Backbone of a small screw-driven dosing head. Datum: front face x = 0, middle y = 0, lower end z = 0.

- Two 8 mm drive plates, from z = 2 and z = 118, stand on its side at y = 15.3, x = 5.9 to 41.5. They must align within 0.02 mm. Each has 2 mm pin holes at x = 8 and 27, 3.5 mm above its underside. M3 threads: x = 15.5, 34 (z = 5.5); x = 22, 32 (z = 121.5).
- A top plate at y = 15 has M3 threads at x = 15.5, 34, z = 174.5.
- A neck, 7 wide and 12 high, passes the front at y = 0, its centre moving from z = 73 to 143.
- M3 screws fix a syringe holder in front at (y, z) = (±12.5, 33), (0, 15), and a bracket at y = 19, x = 17.8, 26.2, z = 75.2.
- Driver access from the front at y = ±8, z = 5.5.
- A cover slides over y = ±19, z = 1 to 179; its screws pass at x = 22, z = 5.5, 174.5.
- Thrust 40 N; 300 a year.

Front and side make an L, so I start from 40 x 40 x 4 mm angle in 6063-T6 and mill only what matters. The front leg is trimmed to 37.4 mm and the length is 176.8, which leaves the cover 0.6 mm at each end.

Extruded angle isn't flat to 0.02 mm. Two seats are therefore milled 0.3 mm into the side wall in one setting, with the dowel holes reamed there too. The upper seat is 17 mm high and the lower one runs out at the end, so their 4.5 mm corner radii stay clear of the 8 mm plates.

The plate screws' heads sink into recesses 6.2 mm across and 1.8 deep, because the cover slides over them. At the seats 1.9 mm of wall remains under each head.

The front slot is 8 mm wide, from z = 55 to 153, with 0.5 mm each side of the neck. The holder and bracket screw into M3 threads in the full 4 mm wall.

The part in OpenSCAD (millimetres):

```openscad
// Chassis.

$fn = 96;
eps = 0.01;

CLEAR = 3.4;  // clearance hole for M3
LEAD_IN = 0.3;

HEAD_L = 180;
HEAD_W = 40;
SHEET = 1;
COVER_PLAY = 0.6;
COVER_SCREW_X = 22;
COVER_SCREW_Z = [5.5, 174.5];
WALL = 4;  // chassis angle 40 x 40 x 4
ANGLE_LEG = 40;
SIDE_OUT = HEAD_W / 2 - SHEET;
SIDE_IN = SIDE_OUT - WALL;
FRONT_Y = COVER_PLAY - SIDE_OUT;
CHASSIS_Z = [SHEET + COVER_PLAY, HEAD_L - SHEET - COVER_PLAY];
SLOT_W = 8;
SLOT_Z = [55, 153];
PLATE_T = 8;
// the drive's two plates stand on milled seats in the side wall
SEAT_Y = SIDE_IN + 0.3;
SEAT_FRONT = WALL + 1;
SEAT_R = 4.5;
DOWEL_X = [8, 27];
DOWEL_D = 2;
LOWER_Z = 2;
MOTOR_PLATE_Z = 118;
SIDE_HOLE_Z = 3.5;
END_SCREW_X = [15.5, 34];
MOTOR_PLATE_SCREW_X = [22, 32];
GUIDE_Y = 8;
HOLDER_SCREWS = [[12.5, 33], [-12.5, 33], [0, 15]];
MOUNT_X = 22;
MOUNT_Z = 67;
MOUNT_SCREW_X = 4.2;
MOUNT_SCREW_Z = 8.2;
PLATE_SCREWS = [
    for (x = END_SCREW_X) [x, COVER_SCREW_Z[0]],
    for (x = MOTOR_PLATE_SCREW_X) [x, MOTOR_PLATE_Z + SIDE_HOLE_Z],
    for (x = END_SCREW_X) [x, COVER_SCREW_Z[1]]
];
DRIVE_PLATES = [LOWER_Z, MOTOR_PLATE_Z];
DOWELS = [for (z = DRIVE_PLATES, x = DOWEL_X) [x, z + SIDE_HOLE_Z]];
MOUNT_SCREWS = [for (s = [-1, 1]) [MOUNT_X + s * MOUNT_SCREW_X, MOUNT_Z + MOUNT_SCREW_Z]];

// A hole through the wall, from its mouth at z = 0 upwards.
// mouth: diameter of a 90 degree lead-in; recess: counterbore's diameter, depth
module bore(d, mouth = 0, recess = [0, 0]) {
    translate([0, 0, -eps])
        cylinder(d = d, h = WALL + 2 * eps);
    if (mouth > 0)
        translate([0, 0, -eps])
            cylinder(r1 = mouth / 2 + eps, r2 = d / 2 - 0.1, h = (mouth - d) / 2 + 0.1 + eps);
    if (recess[0] > 0)
        translate([0, 0, -eps])
            cylinder(d = recess[0], h = recess[1] + eps);
}

// Places holes in the front wall, at [y, z].
module front_holes(at) {
    for (p = at)
        translate([0, p[0], p[1]])
            rotate([0, 90, 0])
                children();
}

// Places holes in the side wall, at [x, z], from its outer face.
module side_holes(at) {
    for (p = at)
        translate([p[0], SIDE_OUT, p[1]])
            rotate([90, 0, 0])
                children();
}

// The seat of the plate that stands at z, on the side wall's inner face.
module plate_seat(z) {
    translate([0, SEAT_Y, 0])
        rotate([90, 0, 0])
            linear_extrude(SEAT_Y - SIDE_IN + eps)
                offset(r = SEAT_R)
                    translate([SEAT_FRONT + SEAT_R, z])
                        square([ANGLE_LEG - 2 * SEAT_R, PLATE_T]);
}

module slot() {
    translate([-eps, 0, 0])
        rotate([90, 0, 90])
            linear_extrude(WALL + 2 * eps)
                hull()
                    for (z = [SLOT_Z[0] + SLOT_W / 2, SLOT_Z[1] - SLOT_W / 2])
                        translate([0, z])
                            circle(d = SLOT_W);
}

module chassis() {
    difference() {
        translate([0, 0, CHASSIS_Z[0]])
            linear_extrude(CHASSIS_Z[1] - CHASSIS_Z[0])
                polygon([
                    [0, FRONT_Y], [WALL, FRONT_Y], [WALL, SIDE_IN],
                    [ANGLE_LEG, SIDE_IN], [ANGLE_LEG, SIDE_OUT], [0, SIDE_OUT]
                ]);
        slot();
        for (z = DRIVE_PLATES)
            plate_seat(z);

        front_holes(HOLDER_SCREWS) bore(3);
        // let a driver reach the rods' set screws; the holder covers them
        front_holes([for (s = [-1, 1]) [s * GUIDE_Y, LOWER_Z + SIDE_HOLE_Z]]) bore(CLEAR);

        side_holes(PLATE_SCREWS) bore(CLEAR, recess = [6.2, 1.8]);
        side_holes(DOWELS) bore(DOWEL_D, mouth = DOWEL_D + 2 * LEAD_IN);
        side_holes([for (z = COVER_SCREW_Z) [COVER_SCREW_X, z]]) bore(CLEAR);
        side_holes(MOUNT_SCREWS) bore(3);
    }
}

chassis();
```
